A vertical air slide lowers a set of bonding tools. This plate hangs them on it.

Datum: midway between the slide table's upper two M5 threads, on its face; x to the right as seen from the slide, behind the plate; depths downward.

- Slide table: 62 mm wide, ends at depth 75. Threads at x = ±20, depths 0 and 45.
- Tool carrier: a 12 mm thick upright plate at x = 6 to 18, butting on the front between depths 101 and 139, tapped M5 in its edge.
- Syringe holder: behind the plate at x = 43 to 65, depths 93 to 125, tapped M4 toward the plate.
- The tools press with 19 N, or 240 N if something jams, about 50 mm in front of the plate.
- Stroke 30 mm, in a clean hall.
- 24 a year.

The tools hang below the slide, so the plate works as a short cantilever. In a jam, 240 N x 50 mm makes 12 N m. The narrow part is 62 mm wide and 10 mm thick, with a modulus of 62 x 10² / 6 = 1,033 mm³, so 6061-T6 sees about 12 MPa. At the lower slide screws, two 10 mm counterbores leave 42 mm of the width, or 700 mm³, which makes about 17 MPa. That is still far below the yield point, 240 MPa or more.

The plate is 152 mm high. It follows the table's width down to depth 93, then widens to 96 mm on one side only, where the syringe holder needs backing. A full rectangle would add moving mass and nothing else. The step has a 10 mm inside radius.

Carrier screws come from behind and holder screws from the front, since each part lies on the opposite face. The carrier's screws sit at depths 109 and 129, below the end of the slide table, where a key can reach them. All heads are sunk.

The model, in FreeCAD:

```python
"""Tool plate.

The brief's datum lies at (0, -274, 527) here. x is the brief's, y leads to the front and z upward, so a depth is 527 - z.
"""

import math
import FreeCAD as App
import Part
from FreeCAD import Vector

Y = Vector(0, 1, 0)
CLEARANCE = {4: 4.5, 5: 5.5}
COUNTERBORE = {4: 8, 5: 10}


class Span:
    """The room of a piece in the frame of its unit: from and to along x, y and z."""

    def __init__(self, x, y, z):
        (self.x0, self.x1), (self.y0, self.y1), (self.z0, self.z1) = x, y, z
        self.xm, self.ym, self.zm = (sum(ends) / 2 for ends in (x, y, z))
        self.dx, self.dy, self.dz = (high - low for low, high in (x, y, z))


def about(middle, width):
    return (middle - width / 2, middle + width / 2)


def beyond(face, thickness):
    return tuple(sorted((face, face + thickness)))


class Screws:
    """A screwed joint. Its points lie in the face between the pieces, and way leads from there to the heads."""

    def __init__(self, d, way, thick, points):
        self.d, self.way, self.thick, self.points = d, way, thick, points
        self.sink = d + 0.5


SHUTTLE_GUIDE_HEIGHT = 13
SLIDE_H = 40
SLIDE_TOP = [Vector(x, SLIDE_H, z) for x in about(0, 40) for z in (-25, -70)]
COMPACT_STROKE = 50
VALVE_SIDE = 34
SPOT_CLAMP = Span((-21, 14), about(0, 32), about(54, 14))
BOND_X = 35
BOND_Y = -222
HEAD_PLATE = Span(about(0, 80), (0, 12), (2, 273))
HEAD_SLIDE = Vector(0, HEAD_PLATE.y1, 255)
RAIL_PLATE = Span((-68, 85), (-351, -339), (301, 405))
SIDE_HEAD = Vector(0, RAIL_PLATE.y1 + SHUTTLE_GUIDE_HEIGHT, 297)
TOOL_PLATE = Span((-31, 65), beyond(SIDE_HEAD.y + HEAD_PLATE.dy + SLIDE_H, 10), (388, 540))
TOOL_PLATE_SCREWS = Screws(5, Y, TOOL_PLATE.dy, [SIDE_HEAD + HEAD_SLIDE + p for p in SLIDE_TOP])
SYRINGE_HOLDER = Span((43, 122), beyond(TOOL_PLATE.y0, -52), (402, 434))
SYRINGE_HOLDER_SCREWS = Screws(4, Y, TOOL_PLATE.dy, [Vector(54, TOOL_PLATE.y0, z) for z in about(SYRINGE_HOLDER.zm, 16)])
PUNCH_AT = Vector(BOND_X - COMPACT_STROKE, BOND_Y, 364)  # the top of its stem
TOOL_CHEEK = Span((PUNCH_AT.x - SPOT_CLAMP.x0, BOND_X - VALVE_SIDE / 2), (BOND_Y - 70, BOND_Y + 16), (326, 426))
TOOL_CHEEK_SCREWS = Screws(5, Y * -1, TOOL_PLATE.dy, [Vector(TOOL_CHEEK.xm, TOOL_PLATE.y1, z) for z in (398, 418)])


def clearance(*joints):
    """The holes of these joints in the piece that is clamped."""
    holes = []
    for j in joints:
        for p in j.points:
            top = p + j.way * j.thick
            holes.append(Part.makeCylinder(CLEARANCE[j.d] / 2, j.thick, p, j.way))
            holes.append(Part.makeCylinder(COUNTERBORE[j.d] / 2, j.sink, top, j.way * -1))
    return holes


t = TOOL_PLATE
radius = 10
corner_x, corner_z = -t.x0, SYRINGE_HOLDER.z1
start = Vector(corner_x, t.y0, corner_z + radius)
end = Vector(corner_x + radius, t.y0, corner_z)
inset = radius * (1 - math.sqrt(0.5))
middle = Vector(corner_x + inset, t.y0, corner_z + inset)

sides = Part.makePolygon([
    start,
    Vector(-t.x0, t.y0, t.z1),
    Vector(t.x0, t.y0, t.z1),
    Vector(t.x0, t.y0, t.z0),
    Vector(t.x1, t.y0, t.z0),
    Vector(t.x1, t.y0, SYRINGE_HOLDER.z1),
    end,
])
outline = Part.Wire(sides.Edges + [Part.Arc(end, middle, start).toShape()])
plate = Part.Face(outline).extrude(Y * t.dy)
plate = plate.cut(clearance(TOOL_PLATE_SCREWS, SYRINGE_HOLDER_SCREWS, TOOL_CHEEK_SCREWS))

result = plate
Part.show(result)
```
